Two battery packs lie side by side under one flat clamp plate, and their tops are never quite level. Put something soft between them.

Take the middle of the pair as zero. Each pack is 108 wide and 150 long, with a 24 mm gap between the two. The plate is 200 × 84 and stops 4 mm above the packs. Two spacer tubes, 10 mm in diameter, rise through the gap at 30 mm fore and aft. Sockets on the packs begin 57 mm ahead of the middle and 47 mm behind it, and must stay free.

The packs weigh 1.75 kg each and must not rattle or lift when the robot is jolted at 2 g. It is dry in there. Two sets a year.

Soft foam takes up the difference in height that a bare plate would put on one pack. The sheet is 6 mm thick in a 4 mm gap, so it is squeezed by a third and stays in touch with the lower pack too.

It has the plate's outline, 200 × 84, which keeps 5 mm from the nearest sockets. Two 11 mm holes pass the spacer tubes and also hold the pad in place, so it needs no glue.

Two windows of 70 × 48, one over each pack, take out 45 percent of the foam that would press on them. The plate is then pushed up less for the same squeeze. The foam left over the packs, about 8,000 mm², takes the 69 N of a 2 g jolt at under 0.01 MPa.

It is laser-cut from sheet, which needs no cutting die for two a year.

The model, in FreeCAD:

```python
"""Battery pad."""

import FreeCAD as App
import Part
from FreeCAD import Vector

SIDES = (1, -1)  # the +x side, then the -x side
BATTERY_Y = 306
BAR_SCREW_Y = (276, 336)
BAR = (200, 84)
PAD_T = 6
SLEEVE_D = 10


def holes(spots, d):
    """Round holes through the pad."""
    return [Part.makeCylinder(d / 2, PAD_T, Vector(x, y, 0)) for x, y in spots]


def rounded_plate(x, y, length, width, r):
    """A plate as thick as the pad, centred on (x, y), with rounded corners."""
    box = Part.makeBox(length, width, PAD_T, Vector(x - length / 2, y - width / 2, 0))
    corners = [e for e in box.Edges if abs(e.CenterOfMass.z - PAD_T / 2) < 0.01]
    return box.makeFillet(r, corners)


pad = rounded_plate(0, 0, *BAR, 8)
cuts = holes([(0, y - BATTERY_Y) for y in BAR_SCREW_Y], SLEEVE_D + 1)
for s in SIDES:
    cuts.append(rounded_plate(s * BAR[0] / 4, 0, BAR[0] / 2 - 30, BAR[1] - 36, 8))
pad = pad.cut(cuts)

result = pad
Part.show(result)
```
